Under an ice shaver's plate, this part holds the blade and rocks it to change the texture. From the centre of the plate's top, with y towards the blade's tail and z up, in mid-setting:

The pivot is a 6 mm pin along x at y 37, z -19.5, between posts 32.6 mm apart, centred on x -54. The blade is 108 x 36 x 2 mm, centred on x -52. Its edge is at y -1.5, z 0.5, and it slopes down 45° towards +y. Two M6 bolts come from below, 34 mm each side of its centre and 26 mm from the edge.

A 16 mm spring with an 11.6 mm bore, centred at x -54, y 74, presses down at z -19.5 with up to 200 N. A screw's tip pushes up at z -24.5, x -63, y 63. A pad at x -54, y 17.6, its underside at z -5.36, must stop the carrier when the edge reaches z 1.5. Wet, food contact; 3,000 a year.

The blade's bed slopes at 45° while the spring and screw need level faces, so the shape suits investment casting. Stainless 304, passivated, stands the melt water.

A bar 86 mm long, 17 mm wide and 7 mm thick backs the blade and reaches past both bolts. Its two 6 mm holes are tapped, which saves loose nuts under the plate. The bar's upper edge is the crest that meets the pad.

The middle is 32 mm wide, with 0.6 mm of side play between the posts, and the pin runs in a bore of that full length, so the blade can't twist.

Behind the pivot a level arm, 5 mm thick, carries the spring above and the screw below. It ends in a 16 mm round seat with a peg inside the spring. Where it narrows to 16 mm, 200 N bends it with about 18 MPa. Bores and tapped holes are drilled after casting.

CAD program (CadQuery, mm):

```python
"""Blade carrier. Drawn where it hangs under the plate."""

import math

import cadquery as cq

PLATE_T = 4
SLOT_X = (-108, 4)
BLADE_W = 36
BLADE_T = 2
BLADE_BED = 45
BLADE_EDGE = (-1.5, 0.5)
BLADE_BOLTS = [(x, 26) for x in (-34, 34)]
BLADE = cq.Plane(
    origin=(sum(SLOT_X) / 2, *BLADE_EDGE),
    xDir=(1, 0, 0),
    normal=(0, math.sin(math.radians(BLADE_BED)), math.cos(math.radians(BLADE_BED))),
)
ROCKER_L = 86
ROCKER_T = 7
ARM_X = -54
ARM_W = 32
ARM_T = 5
ARM_END = 68
PIVOT = (37, -19.5)
PIVOT_D = 6
CREST = BLADE.toWorldCoords((0, 18, BLADE_T + ROCKER_T))  # the blade carrier's highest edge
BLADE_SPRING = {"wire": 2.2, "outer": 16, "active_coils": 3, "free_length": 21.7, "fitted_length": 15.5}
SPRING_AT, SPRING_PEG, ARM_TOP = (ARM_X, 74), (5, 5.6, 3), -PLATE_T - BLADE_SPRING["fitted_length"]

cast = False

(y, z), low = PIVOT, ARM_TOP - ARM_T
heel = BLADE.toWorldCoords((0, BLADE_W - 1, BLADE_T + ROCKER_T - 1))

rocker = (
    cq.Workplane(BLADE)
    .workplane(offset=BLADE_T)
    .center(0, 18)
    .box(ROCKER_L, BLADE_W - 19, ROCKER_T, centered=(True, False, False))
)

arm = (
    cq.Workplane("YZ", origin=(ARM_X, 0, 0))
    .polyline([
        (CREST.y, CREST.z),
        (heel.y, heel.z),
        (y - 4, low),
        (ARM_END, low),
        (ARM_END, ARM_TOP),
        (y + 7, ARM_TOP),
        (y + 5, CREST.z),
    ])
    .close()
    .extrude(ARM_W / 2, both=True)
)
for v, w, radius in [(y - 4, low, 4), (y + 7, ARM_TOP, 2), (y + 5, CREST.z, 5)]:
    arm = arm.edges(cq.selectors.NearestToPointSelector((ARM_X, v, w))).fillet(radius)

spring_seat = cq.Workplane("XY", origin=(*SPRING_AT, low)).circle(BLADE_SPRING["outer"] / 2).extrude(ARM_T)
seat_neck = cq.Workplane("XY", origin=(ARM_X, ARM_END, low)).box(
    BLADE_SPRING["outer"], SPRING_AT[1] - ARM_END, ARM_T, centered=(True, False, False)
)
tip_r, root_r, peg_h = SPRING_PEG
peg = cq.Workplane(obj=cq.Solid.makeCone(root_r, tip_r, peg_h, pnt=cq.Vector(*SPRING_AT, ARM_TOP)))

carrier = rocker.union(arm).union(spring_seat.union(seat_neck)).union(peg)

if not cast:
    pivot_hole = (
        cq.Workplane("YZ", origin=(ARM_X, y, z))
        .circle(PIVOT_D / 2)
        .extrude(ARM_W / 2, both=True)
    )
    bolt_holes = cq.Workplane(BLADE).pushPoints(BLADE_BOLTS).circle(3).extrude(BLADE_T + ROCKER_T + 1)
    carrier = carrier.cut(pivot_hole).cut(bolt_holes)

result = carrier
```
